Four fertilizer bins sit in a rectangular rim on a robot's tail. I'm after the front member of that rim.

Datum is the robot's centreline. The rim is 1,020 wide outside, and its side members are 20 mm square tube, meeting yours at the corners. Two cage posts of 25 mm square tube, centred at ±272.5, are welded under it; a mounting post stands against its front face at the same places. Ties 30 wide and 20 high butt against its rear face there too. The bins' main seat is further back, but an outer bin with its load weighs 300 N. Assume all of that comes down on one corner. Granules and rainwater must not get inside the rim. 30 a year.

Outside the cage posts this member is a cantilever. From a post at 272.5 to the side member's middle at 500 is 227.5 mm, so 300 N on the corner gives 68 N m. Square tube of 20 x 2 has 725 mm³, which makes 94 MPa: fine for S235, and the size lies flush with the side members and ties.

I cut both ends at 45°. The corners then close completely, and no open tube end is left to collect granules and water. The member is 1,020 long outside and 980 inside.

Everything else is welded to its plain faces, so it has no holes, which also keeps it dry inside. It runs in one piece from corner to corner, because a joint near a post would sit where the bending is greatest. Sawn from stock, welded, then powder coated with the carrier.

CAD program (build123d, mm):

```python
"""Rim front."""

import math
from build123d import *

BODY_W = 1020
SMALL_TUBE = 20
TUBE_WALL = 2
RIM_W = BODY_W


def tube(length, w, h, wall=TUBE_WALL, mitres=(0, 0)):
    """A hollow section along x, as long as its middle line; a positive mitre makes the +y side longer."""
    with BuildSketch(Plane.YZ) as section:
        RectangleRounded(w, h, 1.5 * wall)
        RectangleRounded(w - 2 * wall, h - 2 * wall, wall / 2, mode=Mode.SUBTRACT)
    extrude(section.sketch, amount=length / 2 + w, both=True)
    for end, angle in zip((-1, 1), mitres):
        split(bisect_by=Plane((end * length / 2, 0, 0), z_dir=(-end, math.tan(math.radians(angle)), 0)))


def rim_rail():
    tube(RIM_W - SMALL_TUBE, SMALL_TUBE, SMALL_TUBE, mitres=(-45, -45))


with BuildPart() as p:
    rim_rail()

result = p.part
```
